This part holds a lens's last glass and closes the iris from behind. Heights in mm from the camera's seat, at infinity; it sits in a 48 bore, which moves with it, up to 26 forward, to focus.

The front cell meets it at 48.5, with a 41.96 spigot back to 47.5 and M1.6 threads on radius 22.3 at 50, 170 and 290°. The iris drive ring, rear face at 46.1, runs on 1.5 mm balls at radius 20, height 47.2, which need a 45° cone. Its two rods, radius 17.6, at −15.25° and 145.9°, have 2.8 mm collars from 45.1 to 46.1. They swing +30.5° to close, and need a stop when open.

The glass, 28.94 across, seats its convex front face at 20.9, clear over 27.4; an M30 × 0.5 ring holds it from behind. Side light must not reflect.

Fixed keys stand 22.4 off the axis at 80° and 260°. Behind 43, a fork reaches in to radius 16.4. Yearly: 12,000.

A slim tube with a wide flange suits the space: 32 mm outside, to pass the fork by 0.4 mm, and 47.94 mm where it meets the front cell. It is turned from 6061-T6 and anodised black.

The flange's 42 mm bore centres on the spigot with 0.04 mm of play. Behind it a 45° cone completes the ball track. Two curved slots, 3.1 mm wide, go through the 1.2 mm flange plate. One end of each is placed so that the collar meets it with the iris open; at the other end about 2° stay spare. Two flats 22.1 mm off the axis clear the keys.

The glass sits in a 29 mm bore against a shoulder. Ahead of it, 44 vee grooves at 0.5 mm pitch break up glancing light. Their roots are 28 mm across, so 2 mm of wall remains.

The model, in CadQuery:

```python
"""Rear cell."""

import math
import cadquery as cq

RETAINER_THREAD = (30, 0.5)
SMALL_FREE = 1.8
SLIP = 0.06
EDGE, LEAD_IN, RELIEF, UNDERCUT = 0.2, 0.4, 1.5, 0.2  # chamfers, and the run-out of a thread
REAR_D = 29
FACES = [(85, 64.6), (79.5, 307), (79, 37.4), (62, -523), (55, 26.5), (22, 84.5), (19, 326)]  # vertex, radius
CLEAR = [40, 39, 37.2, 32, 26, 27.4, 27.4]  # each face is free within this diameter
RIB_PITCH, RIB_DEEP = 0.5, 0.3  # the bores behind the iris are ribbed against stray light; the vee grooves overlap to sharp crests
KEY_W = 8
KEY_X = 22.4
KEY_ANGLES = (80, 260)
CELL_D = 48
CELL_Z = (48.5, 86)
FLAT_X = KEY_X - 0.3
SPIGOT_D = 42
REAR_CELL_D, REAR_CELL_Z, RETAINER_NUT_Z, REAR_FLANGE_Z = 32, 15, 17.8, (44.6, 45.8)
CELL_SCREW_R, CELL_SCREW_ANGLES = 22.3, (50, 170, 290)
IRIS_D = 24
CHAMBER_D = 40.6
DRIVE_Z = (46.1, 48.3)
BALL_D = 1.5
RACE_R = 20
ROD_D, ROD_R, ROD_COLLAR, ROD_SLOT = 2, 17.6, (2.8, 1), 3.1
OVERRUN = 1  # degrees that the slots' middle lines have beyond the rods' swing; with the collars' play, about 2 stay spare past f/22
FIRST_CLICK, CLICK_STEP = 3, 5.4  # the slanted slots of the drive ring give one stop for each step
CLICKS = (0, *[FIRST_CLICK + k * CLICK_STEP for k in range(6)])  # f/3.5, 4, 5.6, 8, 11, 16, 22
RING_TURN, PRESET_GAP = CLICKS[-1], 0.5  # at f/3.5 the aperture ring's pin, which stops the second rod, stands so many degrees off it
IRIS_TURN = RING_TURN + PRESET_GAP
PRESET_ANGLE = 153.7
PRESET_D = 2.5


def polar(r, angle):
    return r * math.cos(math.radians(angle)), r * math.sin(math.radians(angle))


def glass_z(face):
    """Height of a glass face at its clear diameter, where it is held."""
    z, r = FACES[face]
    return z - r + math.copysign(math.sqrt(r * r - (CLEAR[face] / 2) ** 2), r)


def asind(ratio):
    return math.degrees(math.asin(ratio))


RACE_Z, RACE_APEX = sum(DRIVE_Z) / 2, BALL_D / 2 * math.sqrt(2)
ROD_ANGLE = -IRIS_TURN / 2
PRESET_ROD_ANGLE = PRESET_ANGLE - asind((PRESET_D + ROD_D) / 2 / ROD_R) - PRESET_GAP
SLOT_START = asind((ROD_SLOT - ROD_COLLAR[0]) / 2 / ROD_R)  # the rods' collars meet this end with the iris wide open
CELL_RIBS = CLEAR[5], glass_z(5) + RIB_PITCH, 44  # a land of 0.2 stays ahead of the glass's seat

REAR_CONE = [(d / 2, RACE_Z - RACE_APEX + d / 2 - RACE_R) for d in (CHAMBER_D, SPIGOT_D)]


def rib_profile(d, first, count):
    """The ribbed side of a bore as (radius, height) points, from the bottom up."""
    root = d / 2 + RIB_DEEP
    points = [(d / 2, first - RIB_DEEP)]
    for k in range(count):
        z = first + k * RIB_PITCH
        points += [(root, z), (root - RIB_PITCH / 2, z + RIB_PITCH / 2)]
    points[-1] = (d / 2, first + (count - 1) * RIB_PITCH + RIB_DEEP)
    return points


def rod_slot(plane, start, turn, height):
    """A slot with round ends along the circle of the rods."""
    inner, outer = ROD_R - ROD_SLOT / 2, ROD_R + ROD_SLOT / 2
    middle, end = start + turn / 2, start + turn
    tip_r = math.hypot(ROD_R, ROD_SLOT / 2)
    tip_angle = math.degrees(math.atan(ROD_SLOT / 2 / ROD_R))
    return (
        plane.moveTo(*polar(inner, start))
        .threePointArc(polar(inner, middle), polar(inner, end))
        .threePointArc(polar(tip_r, end + tip_angle), polar(outer, end))
        .threePointArc(polar(outer, middle), polar(outer, start))
        .threePointArc(polar(tip_r, start - tip_angle), polar(inner, start))
        .close()
        .extrude(height)
    )


thread_r = RETAINER_THREAD[0] / 2
rim_r = (CELL_D - SLIP) / 2
flange_bottom, flange_floor = REAR_FLANGE_Z
top = CELL_Z[0]

inside = [
    (thread_r, REAR_CELL_Z),
    (thread_r, RETAINER_NUT_Z),
    (thread_r + UNDERCUT / 2, RETAINER_NUT_Z),
    (thread_r + UNDERCUT / 2, RETAINER_NUT_Z + RELIEF),
    (REAR_D / 2, RETAINER_NUT_Z + RELIEF),
    (REAR_D / 2, glass_z(5)),
    (CLEAR[5] / 2, glass_z(5)),
    *rib_profile(*CELL_RIBS),
    (CLEAR[5] / 2, flange_bottom),
    ((IRIS_D + 1) / 2, flange_bottom),
    ((IRIS_D + 1) / 2, flange_floor),
    (CHAMBER_D / 2, flange_floor),
    *REAR_CONE,
    (SPIGOT_D / 2, top - EDGE),
    (SPIGOT_D / 2 + EDGE, top),
]
outside = [
    (rim_r - EDGE, top),
    (rim_r, top - EDGE),
    (rim_r, flange_bottom + LEAD_IN),
    (rim_r - LEAD_IN, flange_bottom),
    (REAR_CELL_D / 2, flange_bottom),
    (REAR_CELL_D / 2, REAR_CELL_Z + EDGE),
    (REAR_CELL_D / 2 - EDGE, REAR_CELL_Z),
]
cell = cq.Workplane("XZ").polyline(inside + outside).close().revolve(360, (0, 0, 0), (0, 1, 0))

flange = cq.Workplane("XY", origin=(0, 0, flange_bottom))
flange_height = top - flange_bottom

key_flats = (
    flange.polarArray(FLAT_X, KEY_ANGLES[0], 360, len(KEY_ANGLES))
    .rect(KEY_W, CELL_D, centered=(False, True))
    .extrude(flange_height)
)
cell = cell.cut(key_flats)

for angle in (ROD_ANGLE, PRESET_ROD_ANGLE):
    cell = cell.cut(rod_slot(flange, angle + SLOT_START, IRIS_TURN + OVERRUN, flange_height))

screw_holes = (
    flange.pushPoints([polar(CELL_SCREW_R, a) for a in CELL_SCREW_ANGLES])
    .circle(SMALL_FREE / 2)
    .extrude(flange_height)
)
cell = cell.cut(screw_holes)

result = cell
```
